Fingertips set a gas metering needle through this part, which sits on the end of its steel stem. The stem is 2.8 mm in diameter and ends in a shoulder; from that shoulder a knurled peg of 2.02 mm diameter rises 4 mm. A stop nut with a 3.8 mm hole must pass over the finished assembly for service. The torque is small, just the friction of one O-ring, the needle's tight pin and a fine thread, but the grip must not slip, or the setting is lost. It should be easy to spot among steel parts, indoors and in dry air. Yearly need: 1,800.

Colour and light duty suggest aluminium: 6061-T6, turned from bar and anodised blue, 10 µm thick.

The nut's 3.8 mm hole limits the diameter. At 3.5 mm the grip passes with 0.15 mm a side, and a fine knurl makes up for the small diameter under the fingers. A length of 6.5 mm gives a fingertip hold.

The bore is 2.0 mm, so the 2.02 mm peg is a press fit and its knurl bites into the softer aluminium; no pin or glue is needed. The bore is masked during anodising, which would otherwise change the fit. It is 5 mm deep, 1 mm more than the peg, so the grip seats on the stem's shoulder and not on the bottom of its hole. That leaves a wall of 0.75 mm and a closed end of 1.5 mm. Both edges are broken by 0.3 mm.

The part in build123d (millimetres):

```python
"""Needle grip."""

from build123d import *

UNDERCUT = 1
BREAK = 0.3
GRIP_D = 3.5
GRIP_H = 6.5
PEG_D = 2
PEG_L = 4
UP = (Align.CENTER, Align.CENTER, Align.MIN)


def thread(d, start, end, under=UNDERCUT):
    """Outline of a male thread, chamfered to its root at both ends."""
    return [(d - under, start), (d, start + under / 2), (d, end - under / 2), (d - under, end)]


def collar(d, start, end, edge=BREAK):
    """Outline of a plain diameter with both edges broken."""
    return thread(d, start, end, 2 * edge)


GRIP_LINE = collar(GRIP_D, 0, GRIP_H)


def section(line):
    """The half section between an outline and the z axis."""
    with BuildSketch(Plane.XZ) as sketch:
        Polygon((0, line[0][1]), *[(d / 2, z) for d, z in line], (0, line[-1][1]), align=None)
    return sketch.sketch


def bore(d, start, end):
    """Cuts a round hole along the z axis of the piece being built."""
    with Locations((0, 0, start)):
        Cylinder(d / 2, end - start, align=UP, mode=Mode.SUBTRACT)


with BuildPart() as grip:
    revolve(section(GRIP_LINE), Axis.Z)
    bore(PEG_D, 0, PEG_L + 1)

result = grip.part
```
